- Carries the magnets of an outrunner motor and closes their magnetic circuit.
- Datum: the motor's mounting face, on its axis.
- Fourteen magnets, each 0.31 g and 7 mm high, sit inside it from 5 to 12 mm up. Their outer faces lie on a diameter of 30.8 mm. The field in the air gap is about 1.1 T, over some 4.7 mm of each magnet's width.
- Above, an aluminium bell enters with a spigot of 30.85 mm. Its rim is 33.3 mm across, with its underside at 13.6 mm.
- Below, fixed motor leads reach up to 2.8 mm. The part turns over them.
- Speed: up to 21,500 rpm, in dusty outdoor air.
- Quantity: 200,000 a year.

The ring must conduct flux, so it has to be steel. Free-cutting 11SMnPb30 turns fast from tube at this volume, and a blackened surface is enough in dry weather.

Half of each pole's flux runs round the ring. A wall of 1.25 mm brings the outside flush with the bell's rim at 33.3 mm. The ring is 9.8 mm high, so the steel sees 1.1 x 4.7 x 7 / 2 / (1.25 x 9.8) = 1.5 T if the flux spreads over the whole height, and somewhat more behind the magnets. That is near the steel's knee, and I wouldn't thin the wall.

At full speed each magnet pushes outward with about 23 N. The ring backs it, so the glue needn't hold that force.

The lower edge stands at 3.8 mm and clears the leads by 1 mm. Chamfers of 0.3 mm lead the spigot in from above and the magnets from below.

CAD program (CadQuery, mm):

```python
"""Flux ring."""

import cadquery as cq

MOTOR_D = 33.3
STATOR_D = 28
LEAD_D = 2.8
AIR_GAP = 0.2
MAGNET_T = 1.2
RING_BORE = STATOR_D + 2 * (AIR_GAP + MAGNET_T)
RING_Z, RING_TOP = LEAD_D + 1, 13.6  # the ring turns 1 clear of the leads
LEAD_IN = 0.3

# the bell enters from above, the magnets from below
result = (
    cq.Workplane("XY")
    .workplane(offset=RING_Z)
    .circle(MOTOR_D / 2)
    .circle(RING_BORE / 2)
    .extrude(RING_TOP - RING_Z)
    .faces("<Z")
    .edges()
    .chamfer(LEAD_IN)
    .faces(">Z")
    .edges(cq.selectors.RadiusNthSelector(0))
    .chamfer(LEAD_IN)
)
```
